A breaker's outgoing wire, 2.5 to 16 mm², is held against the rear face of a current bar by a sliding clamp. Measure from that face, the bar's middle and the shelf below. The bar is 11 mm wide and 1.5 mm thick. Behind, a coil spring 11.8 mm across, centred 6 mm up, pushes the clamp forward with 25 N when empty and 119 N when it is 7 mm open. In front, a lever's cam, 14.5 mm wide and centred 3.3 mm to the right, pushes it open; the cam meets it 11.35 mm in front of the datum and wanders from 3 to 15 mm up. A side wall stands 8.4 mm to the left, and the ceiling 16.1 mm up. The wire is pushed in from above and must not pull out; 180,000 clamps a year.

Spring and cam act on opposite sides of the bar, so the clamp is a frame that goes round it. It is bent from one 1 mm strip of stainless steel 304, with inside radii of 1 mm. The ends meet in front with a 2 mm slit and need no joint.

The frame is 14.4 mm wide inside, which leaves 1.7 mm beside the bar, and 16.4 mm outside, 0.2 mm from the wall. Its height of 15.9 mm keeps the cam on the front lips through its whole swing.

A barb 10.2 mm wide and 3 mm long is lanced from the rear wall and set 20 degrees toward the bar, so it stands about 1 mm proud. It points down, the way the wire goes in: the wire slides past it, and a pull upward makes it bite.

The model, in CadQuery:

```python
"""Wire clamp.

x = 0 is the bar's middle; y runs rearward, with the bar's rear face at y = 21.15;
z = 0 is the clamp's lower edge, 0.1 above the shelf.
"""

from math import cos, radians
import cadquery as cq

LEVER = (4, 120)
COIL_Y = 12.3
COIL_WIRE = 2.5
COIL_R = 6.1
STRIP = 1.5
LOAD_Y = COIL_Y + COIL_R + (COIL_WIRE + STRIP) / 2
CAM_R = 10.5
CAM_ANGLE = -71.7
LOBE = 2.5
CLAMP_T = 1
CLAMP_X = 7.7
CLAMP_Y = LOAD_Y + 2.35
CLAMP_Z = (107.1, 123)
BARB, BARB_ROOT, PILOT_Z = (10.2, 3, 20), 9.3, 13  # width, length, rise
CLAMP_TOE = LEVER[0] + CAM_R * cos(radians(CAM_ANGLE)) + LOBE + CLAMP_T / 2

width, length, rise = BARB
height = CLAMP_Z[1] - CLAMP_Z[0]

# bent strip, open between the toes
clamp = (
    cq.Workplane("XY", origin=(0, (CLAMP_TOE + CLAMP_Y) / 2, 0))
    .rect(2 * CLAMP_X + CLAMP_T, CLAMP_Y - CLAMP_TOE + CLAMP_T)
    .extrude(height)
    .edges("|Z")
    .fillet(2 * CLAMP_T)
    .faces("<Z or >Z")
    .shell(-CLAMP_T)
)
gap = cq.Workplane("XY", origin=(0, CLAMP_TOE, 0)).rect(2, 2 * CLAMP_T).extrude(height)
clamp = clamp.cut(gap)

# lanced barb that bites the wire
root = cq.Workplane("YZ", origin=(0, CLAMP_Y, BARB_ROOT))
window = root.center(0, -length / 2).rect(2 * CLAMP_T, length).extrude(width / 2, both=True)
barb = (
    root.transformed(rotate=(0, 0, -rise))
    .center(0, -length / 2)
    .rect(CLAMP_T, length)
    .extrude(width / 2, both=True)
)
clamp = clamp.cut(window).union(barb)

# pilot hole of the die
pilot = cq.Workplane("XZ", origin=(0, CLAMP_Y, PILOT_Z)).circle(1).extrude(CLAMP_T, both=True)

result = clamp.cut(pilot)
```
